The shaft takes torque from a gear to a valve coupling: 1.9 N m, reversing, at the end of every stroke. Datum: the front face of the front bearing's inner ring; forward is positive.

Two bearings with 8 mm bores span 0 to -13.9 mm. Their inner rings are 10.6 mm across and the outer rings start at 10.8 mm. Behind them sits a gear with an 8 mm bore, 6.8 mm long, driven by a 2.5 x 12 mm cross pin centred at -15.8 mm. An 8 mm circlip, 0.8 mm thick, lies in a recess in the gear's rear whose floor is at -19.0 mm; it must hold gear and bearings together.

In front, the shaft enters a square socket, 8.0 mm across flats with 1 mm corner radii and 8 mm deep, that starts at 1.8 mm. The mating standard is a 5/16 inch square. Quantity: 500 a year.

Reversing torque on a small square and a cross hole calls for a tough steel, so this is heat-treated 42CrMo4 bar: turned, the square milled, the hole reamed and the journals ground. An 8 mm section sees only 16 x 1,900 / (π x 8³) = 19 MPa in torsion, before the rise at the hole.

A 10.4 mm collar, 1.5 mm thick, bears on the front inner ring and stays clear of the outer one. The journal is 7.995 mm, a push fit, because collar and circlip hold the rings endwise. Behind it the gear's seat drops to 7.97 mm, so the gear slides on easily. The pin hole is 2.48 mm for a press fit.

The circlip groove runs from -19.1 to -20.0 mm. Against its rear wall the circlip's front face stands at -19.2 mm, leaving 0.2 mm for the stack's tolerances. The square is 7.92 mm across flats and 7.5 mm long. Its corners are turned to 10 mm to clear the socket's radii, and the tip is chamfered 1.3 mm to find its way in.

CAD program (CadQuery, mm):

```python
"""Output shaft."""

import cadquery as cq

LEAD = 0.3  # lead-in chamfers and broken edges
GEAR_W, GEAR_HUB_L = 6, 0.8
GEAR_RECESS_L = 1.7
PIN_D = 2.5
PIN_PRESS = 0.02
BOSS_L = 0.8
HUB_DEPTH = 10.9
BEARING_FLANGE_W = 1.1
FRONT_BEARING_AT = BOSS_L + BEARING_FLANGE_W
REAR_BEARING_AT = -HUB_DEPTH - BEARING_FLANGE_W
COLLAR_D, COLLAR_L = 10.4, 1.5
SQUARE_AF, SQUARE_D, SQUARE_L = 7.92, 10, 7.5
JOURNAL_D, JOURNAL_L = 7.995, FRONT_BEARING_AT - REAR_BEARING_AT  # a push fit: collar and circlip hold the bearings' inner rings
GEAR_SEAT_D = 7.97
GEAR_PIN_Z = -JOURNAL_L - 1.9
CLIP_GROOVE_D = 7.6
CLIP_GROOVE_W = 0.9
CLIP_PLAY = 0.1  # with the groove's 0.1 over the circlip's thickness, takes up the tolerances of the bearings, the plate they sit in and the gear
OUTPUT_END_Z = -JOURNAL_L - GEAR_HUB_L - GEAR_W
CLIP_Z = OUTPUT_END_Z + GEAR_RECESS_L - CLIP_PLAY


output_shaft_profile = [
    (0, OUTPUT_END_Z),
    (GEAR_SEAT_D / 2, OUTPUT_END_Z),
    (GEAR_SEAT_D / 2, -JOURNAL_L - LEAD),
    (JOURNAL_D / 2, -JOURNAL_L),
    (JOURNAL_D / 2, 0),
    (COLLAR_D / 2, 0),
    (COLLAR_D / 2, COLLAR_L),
    (SQUARE_D / 2, COLLAR_L),
    (SQUARE_D / 2, COLLAR_L + SQUARE_L),
    (0, COLLAR_L + SQUARE_L),
]

shaft = (
    cq.Workplane("XZ")
    .polyline(output_shaft_profile)
    .close()
    .revolve(360, (0, 0), (0, 1))
    .faces("<Z").edges().chamfer(0.2)
    .faces(">Z").edges().chamfer(1.3)
)

square_cutter = (
    cq.Workplane("XY", origin=(0, 0, COLLAR_L))
    .circle(COLLAR_D)
    .rect(SQUARE_AF, SQUARE_AF)
    .extrude(SQUARE_L)
)
clip_groove = (
    cq.Workplane("XY", origin=(0, 0, CLIP_Z))
    .circle(COLLAR_D)
    .circle(CLIP_GROOVE_D / 2)
    .extrude(-CLIP_GROOVE_W)
)
pin_hole = (
    cq.Workplane("YZ", origin=(0, 0, GEAR_PIN_Z))
    .circle((PIN_D - PIN_PRESS) / 2)
    .extrude(COLLAR_D, both=True)
)

result = shaft.cut(square_cutter).cut(clip_groove).cut(pin_hole)
```
